An energy chain has to travel with a robot arm, and this bracket pulls it along. Origin: top face of the arm's roof sheet, on its rear screw line; x along the travel, y rearward, z up.

Two M4 screws at x = ±12, y = 0 go down through the roof sheet into the plate below. The sheet ends at y = 7.5. Behind it a fixed beam begins at y = 34, with its top at z = -36 and the chain's lower run lying in it, so the bracket must pass well above.

The chain's end piece, 44 mm along x and 37 mm along y, sits on a face at z = 48, centred at y = 59. Its two M4 x 8 screws come from above at x = ±12, through 3 mm of plastic. It pulls 20 N along x either way and weighs 10 N. There's no room for a wrench underneath. 150 a year.

The two screw faces are parallel, 48 mm apart in height and 59 mm apart in depth, which a Z-shaped strip joins with two bends. I laser-cut it from 3 mm steel DC01, 44 mm wide like the chain's end piece, and powder coat it with the threads masked.

Steel at 3 mm gives the chain's M4 screws four turns of thread, so no nuts are needed below. Both bends have a 3 mm inside radius.

The upright stands 13 to 16 mm behind the screw line, which leaves space for the screw heads and 18 mm to the beam. The upper shelf reaches back over the beam to y = 74.

The pull acts about 45 mm behind the upright and twists it: 3 x 20 x 45 / (44 x 3²) = 7 MPa. The chain's weight adds about as much in bending. Both are small.

The model, in CadQuery:

```python
"""Tow bracket. Takes the energy chain along with the arm

Drawn in the whole machine's coordinates: the brief's origin is at x = -60, y = 314, z = 1723 here, with the axes the same way round.
"""

import cadquery as cq

BACK = 400
SKIN = 2
BEAM_WIDE = 50
WALL_Y = BACK - SKIN - BEAM_WIDE
WALL_TOP = 1675
CHAIN_R = 48
CHAIN_X = -60
ARM_Y = (-346, 308)
ARM_Z = (1280, 1720)
BACK_PLATE = 12
FRONT_PLATE = 10
ROOF = 3
CLEARANCE = {2: 2.4, 2.5: 2.9, 3: 3.4, 4: 4.5, 5: 5.5, 6: 6.6, 8: 9}
ROOF_TOP = ARM_Z[1] + ROOF
PLATE_EDGES = (ARM_Y[0] - FRONT_PLATE / 2, ARM_Y[1] + BACK_PLATE / 2)
TOW_SCREW = 4
CHAIN_SCREW = 4

y, z = WALL_Y + BEAM_WIDE / 2, WALL_TOP + 2 * CHAIN_R
web = PLATE_EDGES[1] + 16

# Folded sheet
bracket = (
    cq.Workplane("YZ", origin=(CHAIN_X, 0, 0))
    .moveTo(web - 26, ROOF_TOP)
    .lineTo(web - 2 * ROOF, ROOF_TOP)
    .tangentArcPoint((2 * ROOF, 2 * ROOF))
    .lineTo(web, z - 2 * ROOF)
    .tangentArcPoint((ROOF, ROOF))
    .lineTo(y + 15, z - ROOF)
    .lineTo(y + 15, z)
    .lineTo(web + ROOF, z)
    .tangentArcPoint((-2 * ROOF, -2 * ROOF))
    .lineTo(web - ROOF, ROOF_TOP + 2 * ROOF)
    .tangentArcPoint((-ROOF, -ROOF))
    .lineTo(web - 26, ROOF_TOP + ROOF)
    .close()
    .extrude(22, both=True)
)

# Clearance holes for the tow screws
bracket = (
    bracket.copyWorkplane(cq.Workplane("XY", origin=(CHAIN_X, PLATE_EDGES[1], ROOF_TOP + ROOF)))
    .rarray(24, 1, 2, 1)
    .hole(CLEARANCE[TOW_SCREW], ROOF)
)

# Tapped holes for the chain screws
bracket = (
    bracket.copyWorkplane(cq.Workplane("XY", origin=(CHAIN_X, y, z)))
    .rarray(24, 1, 2, 1)
    .hole(CHAIN_SCREW, ROOF)
)

result = bracket
```
